- Closes the back of a servo motor and carries the shaft's sliding bearing, the encoder's bracket and the encoder's cover.
- Datum: the face on the motor tube; plus is rearward. Tube bore 122; outline as the tube, 130 square with its corners cut back to 82 wide.
- Bearing 47 outside, from -12.5 to +1.5, free to slide. Behind it a wave spring, 2.5 high when fitted, pushes with 245 N. Radial load 300 N.
- A 14 mm shaft passes through.
- Four M8 tie bolts at (-34, 57.5) and each further 90° seat at +8, 6.3 kN each.
- Encoder bracket: two M3 screws at (±25.5, 0), seat at +12.
- Cover: recess 64 across that stops on this part at +12; four M4 screws on a 73 circle at 45°, reaching 7.2 deep from +8.
- Inside, a connector at the top reaches to -5.9 within radius 54.5, and its plug to -6.9 within radius 57.
- IP65 at the tube and at the cover, whose gasket is squeezed to 0.8 on the face at +8; 5,000 a year.

This plate needs a deep bearing hub, posts and bosses on both sides, so it is gravity die-cast in A356. Spigot and bearing seat are then turned in one chucking, which keeps the shaft central in the tube.

The seat is 47.02 mm, a sliding fit, and its floor lies at +4: bearing end at 1.5 plus 2.5 for the spring. That leaves 4 mm of plate behind it.

Inside, the wall is cored to 4 mm. Four ribs run out at 45°, each through a boss that gives the cover's M4 threads their depth. The connector at the top stands between them.

A 63.8 mm pilot on the back centres the cover and is its stop. Two posts inside that pilot carry the bracket at the same height. The spigot has an O-ring groove for a 2 mm cord.

Beside each tie-bolt hole, about 2.7 mm remains to the cut-back corner.

CAD program (FreeCAD, mm):

```python
"""Rear shield."""

import math
import FreeCAD as App
import Part
from FreeCAD import Vector

FRAME = 130
LEAD_IN = 0.5
DRAFT = 1
CORE_DRAFT = 2.5
SHIELD_STOCK = 1
SPIGOT_PLAY = 0.08  # H8 f7
CLEAR = {3: 3.4, 4: 4.5, 8: 8.4}  # ISO 273 clearance holes
FLANGE_T = 12
POCKET_R = 3
RIB_PCD = 85
RIB_L = 32
RIB_T = 4
RIB_ROOT_R = 1.5
SPIGOT_L, SPIGOT_IN_D = 6, 112
RING_GROOVE_W = 2.7
RING_GROOVE_DEPTH = 1.55
RING_LAND = 1.5
HOUSING_AT, HOUSING_L = FLANGE_T, 114
NOTCH, BARREL_D = 41, 128
TIE_X = -34
TIE_Y = 57.5
TIE_M = 8
STATOR_D = 122
REAR_AT, REAR_T = HOUSING_AT + HOUSING_L, 8
REAR_WALL, REAR_RIB_TOP = 4, -2
REAR_BEARING, REAR_BEARING_AT = (20, 47, 14), 113.5  # 6204: bore, outside, width
REAR_HUB_D, REAR_HUB_L, REAR_SEAT_PLAY, TAIL_HOLE = 56, 13.5, 0.02, 22
WAVE_H = 2.5
REAR_SEAT_FLOOR = REAR_BEARING_AT + REAR_BEARING[2] + WAVE_H - REAR_AT
COVER_PILOT_D, COVER_PILOT_H, COVER_PILOT_WALL = 64, 4, 4.5
WING_PCD, WING_POST_D, WING_THREAD = 51, 8, 5.5
COVER_BOSS_D, COVER_BOSS_L, COVER_THREAD = 10, 6, 8.5
COVER_PCD = 73
COVER_M = 4
SOCKET_M = 3
PITCH = {3: 0.5, 4: 0.7, 6: 1, 8: 1.25}


def polar(radius, angle):
    return radius * math.cos(math.radians(angle)), radius * math.sin(math.radians(angle))


def lean(depth, angle=CORE_DRAFT):
    """How far a drafted wall leans over that depth."""
    return depth * math.tan(math.radians(angle))


TIE_POINTS = [(TIE_X, TIE_Y), (-TIE_Y, TIE_X), (-TIE_X, -TIE_Y), (TIE_Y, -TIE_X)]
COVER_POINTS = [polar(COVER_PCD / 2, 45 + 90 * k) for k in range(4)]
WING_POINTS = [(WING_PCD / 2, 0), (-WING_PCD / 2, 0)]


def turned(points):
    """Half a section revolved about Z, from corners (radius, z) or (radius, z, fillet)."""
    corners = [Vector(p[0], 0, p[1]) for p in points]
    path = []
    for k, p in enumerate(points):
        corner = corners[k]
        if len(p) > 2:
            a = (corners[k - 1] - corner).normalize()
            b = (corners[(k + 1) % len(corners)] - corner).normalize()
            half = a.getAngle(b) / 2
            reach = p[2] / math.tan(half)
            middle = corner + (a + b).normalize() * (p[2] / math.sin(half) - p[2])
            path.append((corner + a * reach, middle, corner + b * reach))
        else:
            path.append((corner, None, corner))
    edges = []
    for k, (start, middle, end) in enumerate(path):
        edges.append(Part.LineSegment(path[k - 1][2], start).toShape())
        if middle is not None:
            edges.append(Part.Arc(start, middle, end).toShape())
    return Part.Face(Part.Wire(edges)).revolve(Vector(0, 0, 0), Vector(0, 0, 1), 360)


def spigot_outline(bore, root, way):
    """A shield's spigot with its O-ring groove, from its root outward."""
    r = (bore - SPIGOT_PLAY) / 2
    floor = bore / 2 - RING_GROOVE_DEPTH
    steps = [(r, 0), (r, RING_LAND), (floor, RING_LAND), (floor, RING_LAND + RING_GROOVE_W), (r, RING_LAND + RING_GROOVE_W), (r, SPIGOT_L - LEAD_IN), (r - LEAD_IN, SPIGOT_L)]
    return [(x, root + way * z) for x, z in steps]


def pilot_depth(m, thread):
    """A blind hole is drilled three pitches deeper than its thread."""
    return thread + 3 * PITCH[m]


def blind_thread(m, thread):
    """A tapped hole down from Z = 0, with its pilot hole."""
    pilot, bottom = (m - PITCH[m]) / 2, -pilot_depth(m, thread)
    return turned([(0, 0), (m / 2, 0), (m / 2, -thread), (pilot, -thread), (pilot, bottom), (0, bottom)])


def notched_square(inset, z):
    """The outline of housing and rear shield: the corners are cut back for the mounting bolts."""
    r = 1  # fillet of all corners, before the inset
    side, notch, barrel = FRAME / 2 - inset, NOTCH - inset, BARREL_D / 2 - inset
    # centres of the fillets at the outer corner and where the notch meets the barrel
    cx, cy = FRAME / 2 - r, NOTCH - r
    reach = BARREL_D / 2 + r
    qy = NOTCH + r
    qx = math.sqrt(reach**2 - qy**2)
    corner = polar(r - inset, 45)
    root = polar(r + inset, (270 + 180 + math.degrees(math.atan2(qy, qx))) / 2)
    half = [
        (side, cy), (cx + corner[0], cy + corner[1]), (cx, notch),
        (qx, notch), (qx + root[0], qy + root[1]), (qx * barrel / reach, qy * barrel / reach),
    ]
    p = [Vector(x, y, z) for x, y in half]
    q = [Vector(y, x, z) for x, y in half]
    quarter = [
        Part.Arc(p[0], p[1], p[2]).toShape(),
        Part.LineSegment(p[2], p[3]).toShape(),
        Part.Arc(p[3], p[4], p[5]).toShape(),
        Part.Arc(p[5], Vector(*polar(barrel, 45), z), q[5]).toShape(),
        Part.Arc(q[5], q[4], q[3]).toShape(),
        Part.LineSegment(q[3], q[2]).toShape(),
        Part.Arc(q[2], q[1], q[0]).toShape(),
        Part.LineSegment(q[0], Vector(-cy, side, z)).toShape(),
    ]
    return Part.Wire([e.rotated(Vector(0, 0, 0), Vector(0, 0, 1), 90 * k) for k in range(4) for e in quarter])


def rib_roots(pocket, crest):
    """The edges where the ribs just cut from a pocket meet its floor and walls."""
    roots = []
    for edge in pocket.Edges:
        c = edge.CenterOfMass
        on_rib = c.z > crest - 0.1 and abs(abs(c.x) - abs(c.y)) < RIB_T
        # of the edges at the crest, only the short ones across the rib's ends meet a wall
        if on_rib and (edge.Length < RIB_T or abs(c.z - crest) > 0.1):
            roots.append(edge)
    return roots


def rear_shield_casting():
    stock = SHIELD_STOCK
    back, floor = REAR_T + stock, REAR_T - REAR_WALL
    spigot, hub, top = -SPIGOT_L - stock, -REAR_HUB_L - stock, back + COVER_PILOT_H
    rim, pilot, inner = STATOR_D / 2 + stock, COVER_PILOT_D / 2 + stock, COVER_PILOT_D / 2 - COVER_PILOT_WALL
    seat, seat_floor = REAR_BEARING[1] / 2 - stock, REAR_SEAT_FLOOR - stock

    plate = Part.makeLoft([notched_square(0, -stock), notched_square(lean(back + stock, DRAFT), back)], True, True)
    body = plate.fuse(turned([(0, -stock), (rim + lean(SPIGOT_L), -stock), (rim, spigot), (REAR_HUB_D / 2 + 2, spigot), (REAR_HUB_D / 2 + 2, hub), (0, hub)])).removeSplitter()

    # cored from inside, round the ribs and the bosses for the cover's screws
    pocket = turned([(REAR_HUB_D / 2, hub), (REAR_HUB_D / 2 + lean(floor - hub), floor, POCKET_R), (SPIGOT_IN_D / 2 - lean(floor - spigot), floor, POCKET_R), (SPIGOT_IN_D / 2, spigot), (SPIGOT_IN_D / 2, hub)])
    outlines = []
    for z in (floor, REAR_RIB_TOP):
        inset = lean(floor - z)
        x1, x2 = (RIB_PCD - RIB_L) / 2 + inset, (RIB_PCD + RIB_L) / 2 - inset
        y = RIB_T / 2 + lean(floor) - inset
        outlines.append(Part.makePolygon([Vector(x1, -y, z), Vector(x2, -y, z), Vector(x2, y, z), Vector(x1, y, z), Vector(x1, -y, z)]))
    rib = Part.makeLoft(outlines, True, False)
    for k in range(len(COVER_POINTS)):
        pocket = pocket.cut(rib.rotated(Vector(0, 0, 0), Vector(0, 0, 1), 45 + 90 * k))
    pocket = pocket.makeFillet(RIB_ROOT_R, rib_roots(pocket, REAR_RIB_TOP))
    for x, y in COVER_POINTS:
        pocket = pocket.cut(Part.makeCone(COVER_BOSS_D / 2, COVER_BOSS_D / 2 + lean(floor + COVER_BOSS_L), floor + COVER_BOSS_L, Vector(x, y, -COVER_BOSS_L)))
    body = body.cut(pocket)

    body = body.fuse(turned([(0, back), (pilot + lean(COVER_PILOT_H), back), (pilot, top), (0, top)])).removeSplitter()

    # inside the cover's pilot stand two posts for the encoder's bracket
    recess = turned([(0, REAR_T), (inner - lean(top - REAR_T), REAR_T, 2), (inner, top), (0, top)])
    for x, y in WING_POINTS:
        recess = recess.cut(Part.makeCone(WING_POST_D / 2 + lean(top - REAR_T), WING_POST_D / 2, top - REAR_T, Vector(x, y, REAR_T)))
    body = body.cut(recess)

    return body.cut(turned([(0, hub), (seat, hub), (seat - lean(seat_floor - hub, 2), seat_floor, 2), (TAIL_HOLE / 2, seat_floor), (TAIL_HOLE / 2 - lean(REAR_T - seat_floor), REAR_T), (0, REAR_T)]))


def rear_seat_outline():
    """The rear bearing's seat, from its mouth inward: a sliding fit."""
    r = (REAR_BEARING[1] + REAR_SEAT_PLAY) / 2
    return [(r + LEAD_IN, -REAR_HUB_L), (r, LEAD_IN - REAR_HUB_L), (r, REAR_SEAT_FLOOR), (TAIL_HOLE / 2 - 1, REAR_SEAT_FLOOR)]


def cover_pilot_outline():
    r, top = COVER_PILOT_D / 2 - 0.1, REAR_T + COVER_PILOT_H
    return [(r - LEAD_IN, top), (r, top - LEAD_IN), (r, REAR_T)]


far = REAR_HUB_L + 2
part = rear_shield_casting()
part = part.cut(turned([(FRAME, 0), *spigot_outline(STATOR_D, 0, -1), (SPIGOT_IN_D / 2 - 2, -SPIGOT_L), (SPIGOT_IN_D / 2 - 2, -REAR_HUB_L),
                        *rear_seat_outline(), (0, REAR_SEAT_FLOOR), (0, -far), (FRAME, -far)]))
part = part.cut(turned([(0, REAR_T + COVER_PILOT_H), *cover_pilot_outline(), (FRAME, REAR_T), (FRAME, far), (0, far)]))
for x, y in TIE_POINTS:
    part = part.cut(Part.makeCylinder(CLEAR[TIE_M] / 2, 2 * far, Vector(x, y, -far)))
for x, y in COVER_POINTS:
    part = part.cut(blind_thread(COVER_M, COVER_THREAD).translated(Vector(x, y, REAR_T)))
for x, y in WING_POINTS:
    part = part.cut(blind_thread(SOCKET_M, WING_THREAD).translated(Vector(x, y, REAR_T + COVER_PILOT_H)))

result = part.removeSplitter()
Part.show(result)
```
